A servo under a drone must pull a sliding pin sideways to drop a cord. This part turns the servo's swing into that straight pull.

- Servo shaft: 25-tooth spline, 5.9 mm across, standing 4 mm above the housing, with an M3 thread in its end.
- The pin carries a 2.5 mm dowel, parallel to the shaft, that stands 5.4 mm above the same housing face. The dowel moves on a straight line that passes 17 mm from the shaft's axis, 6.5 mm each way from the nearest point.
- The part swings 42° and must not rub on the housing.
- Load: 25 N along the dowel's line. If the pin jams, the servo gives 1.8 N·m.
- Outdoors, some dust. 150 a year.

The dowel runs straight while the lever turns, so its distance from the shaft changes from 17 mm at mid-swing to 17 / cos 21° = 18.2 mm at the ends. A round hole would bind. I give the lever an open fork, 2.6 mm wide, that starts 14.7 mm from the shaft and runs out at the tip.

At the ends the 25 N pull needs 25 × 0.017 / cos² 21° = 0.49 N·m.

The lever is 11 mm wide and 6 mm thick, which leaves about 4 mm of metal each side of the fork. If the pin jams, 1.8 N·m puts 99 N on one prong, about 20 MPa at its root. Aluminium 6061-T6 is ample, and metal teeth hold the spline better than plastic.

Outline, fork and socket are milled; the 25 teeth are then broached. If they ran the socket's full 3.5 mm, right to its floor, the chips would have nowhere to go and would keep the shaft from seating. So the socket has a groove at its floor, 6.2 mm across and 1 mm high, milled ahead of the broach. That leaves teeth 2.5 mm long, which 1.8 N·m presses with about 40 MPa, still little for 6061-T6. The shaft stands 4 mm high, so the lever seats 0.5 mm clear of the housing. An M3 screw passes through a 3.2 mm hole.

The part in CadQuery (millimetres):

```python
"""Release lever. Its fork, toward -y, takes the pin's dowel.
The shaft's axis is z, and z = 0 is the lever's underside, 0.5 above the housing.
SERVO_TOP, SPLINE_TOP and LEVER_Z are heights above the underside of the servo's mounting ears."""

import math
import cadquery as cq

M3_CLEAR = 3.2
SERVO_TOP = 11.5
SPLINE_DEPTH = 0.3
SPLINE_TEETH = 25
SPLINE_TOP = 15.5
LEVER_W = 11
LEVER_T = 6
LEVER_SOCKET = 6
RELIEF_D, RELIEF_H = 6.2, 1  # groove at the socket's floor, for the broach's chips
FORK_W = 2.6
FORK_R = 16
LEVER_Z = SERVO_TOP + 0.5


def polar(radius, angle):
    return radius * math.cos(math.radians(angle)), radius * math.sin(math.radians(angle))


def spline(diameter):
    """The corners of the servo's serration."""
    return [polar(diameter / 2 - SPLINE_DEPTH * (k % 2), 180 * k / SPLINE_TEETH) for k in range(2 * SPLINE_TEETH)]


lever = cq.Workplane("XY").center(0, -FORK_R / 2).slot2D(FORK_R + LEVER_W, LEVER_W, 90).extrude(LEVER_T)
fork = (
    cq.Workplane("XY")
    .center(0, -FORK_R - LEVER_W / 2)
    .slot2D(LEVER_W + FORK_W, FORK_W, 90)
    .extrude(LEVER_T)
)
socket = cq.Workplane("XY").polyline(spline(LEVER_SOCKET)).close().extrude(SPLINE_TOP - LEVER_Z)
relief = cq.Workplane("XY", origin=(0, 0, SPLINE_TOP - LEVER_Z)).circle(RELIEF_D / 2).extrude(-RELIEF_H)
screw = cq.Workplane("XY").circle(M3_CLEAR / 2).extrude(LEVER_T)

result = lever.cut(fork).cut(socket).cut(relief).cut(screw)
```
